Six gears drive the paddles in a tablet press's powder feeder. They lie in rooms open toward the feeder's underside. This part closes the rooms and carries the lower bearing of every gear shaft; the upper bearings sit in the aluminium body.

Measure from the turret axis, x to the right and y forward.

- **Recess in the body:** 7 mm deep, corners at (±165, 205), (±165, 390) and (±122, 440), rounded 8 mm. The body ends at radius 227 round the turret.
- **Shaft axes:** (±107, 250), (65.1, 292.9), (93.2, 367.8), (0, 358), (−88.8, 327.9).
- **Bearings:** 12 x 21 x 5 mm, upper faces level with the recess's floor.
- **Gasket:** 1 mm silicone in a 0.8 mm seat round the rooms.

The drive's peak of 14 N m on a 50 mm radius gives 280 N at the teeth. The gears run in food-grade grease, which must be renewable from below. The feeder is washed, and slides over pins, so its underside must be flush. Yearly need: 40.

Each shaft has one bearing here and one in the body, so the two sets of seats must line up. The cover's edge does this: it is 0.05 mm smaller than the recess all round, and is milled in the same set-up as the bearing seats. No dowels are needed.

It is milled from 6061 plate, the same metal as the body round it. At 7 mm it fills the recess and ends flush. An arc of radius 227 continues the body's edge.

The six seats are 20.99 mm across and 5 deep, a light press for the bearings' outer rings. A further recess, 18 mm across and 0.5 deep, keeps the inner rings off the floor. That leaves 1.5 mm of metal, enough to keep grease in and water out.

Eight countersunk M5 screws squeeze the gasket without standing proud. An M6 hole at (44, 363), closed by a sunk plug, takes the grease.

CAD program (OpenSCAD, mm):

```openscad
// Gear cover. The origin lies on the turret axis, level with the cover's underside; z points up.
// Here y points backward, so the brief's y values stand with a minus sign.

$fn = 96;
eps = 0.01;

function polar(r, angle, about = [0, 0]) = about + r * [cos(angle), sin(angle)];
function pair(x, y) = [[-x, y], [x, y]];
function heading(a, b) = atan2(b[1] - a[1], b[0] - a[0]);

// The point at given distances from a and b, left of the line from a to b.
function meeting(a, from_a, b, from_b) =
    let (span = norm(b - a))
    polar(from_a, heading(a, b) + acos((from_a^2 + span^2 - from_b^2) / (2 * from_a * span)), a);

// A bearing's seat in a housing: K7 if it is small, else N7.
function bearing_bore(d) = d - (d < 80 ? 0.01 : 0.03);

FEEDER_BEARING_OUTSIDE = 21;  // sealed ball bearing 6801-2RS C3
TURRET_R = 225;
FEEDER_MODULE = 2.5;
INLET_AXIS = [0, -358];
PADDLES = pair(107, -250);
INPUT_TEETH = 40;
INLET_TEETH = 35;
PADDLE_TEETH = 24;
LARGE_TO_SMALL = FEEDER_MODULE * (INPUT_TEETH + PADDLE_TEETH) / 2;
LARGE_TO_INLET = FEEDER_MODULE * (INPUT_TEETH + INLET_TEETH) / 2;
INPUT_AXIS = polar(LARGE_TO_INLET, -6, INLET_AXIS);
RIGHT_IDLER = meeting(INPUT_AXIS, LARGE_TO_SMALL, PADDLES[1], FEEDER_MODULE * PADDLE_TEETH);
LEFT_IDLER = meeting(INLET_AXIS, LARGE_TO_INLET, PADDLES[0], LARGE_TO_SMALL);
FEEDER_AXES = [PADDLES[1], RIGHT_IDLER, INPUT_AXIS, INLET_AXIS, LEFT_IDLER, PADDLES[0]];
GEAR_COVER_H = 7;
GEAR_COVER = [[165, -205], [165, -390], [122, -440], [-122, -440], [-165, -390], [-165, -205]];
GEAR_COVER_CORNER_R = 8;
GEAR_COVER_GAP = 0.05;
GEAR_COVER_SCREWS = concat(pair(152, -225), pair(58, -238), pair(154, -386), [[0, -270], [0, -428]]);
GEAR_GREASE_AT = [44, -363];

FEEDER_BEARING_D = bearing_bore(FEEDER_BEARING_OUTSIDE);

module holes(d, start, end, at) {
    for (p = at)
        translate([p[0], p[1], start])
            cylinder(d = d, h = end - start);
}

module outline() {
    difference() {
        offset(r = GEAR_COVER_CORNER_R - GEAR_COVER_GAP)
            offset(delta = -GEAR_COVER_CORNER_R)
                polygon(GEAR_COVER);
        circle(TURRET_R + 2, $fn = 720);
    }
}

module screw_hole() {
    rotate_extrude()
        polygon([[0, -eps], [5.6 + eps, -eps], [2.75, 2.85],
                 [2.75, GEAR_COVER_H + eps], [0, GEAR_COVER_H + eps]]);
}

module cover() {
    difference() {
        linear_extrude(GEAR_COVER_H) outline();
        holes(FEEDER_BEARING_D, GEAR_COVER_H - 5, GEAR_COVER_H + eps, FEEDER_AXES);
        holes(18, GEAR_COVER_H - 5.5, GEAR_COVER_H + eps, FEEDER_AXES);
        holes(6, -eps, GEAR_COVER_H + eps, [GEAR_GREASE_AT]);
        for (at = GEAR_COVER_SCREWS)
            translate(at) screw_hole();
    }
}

cover();
```
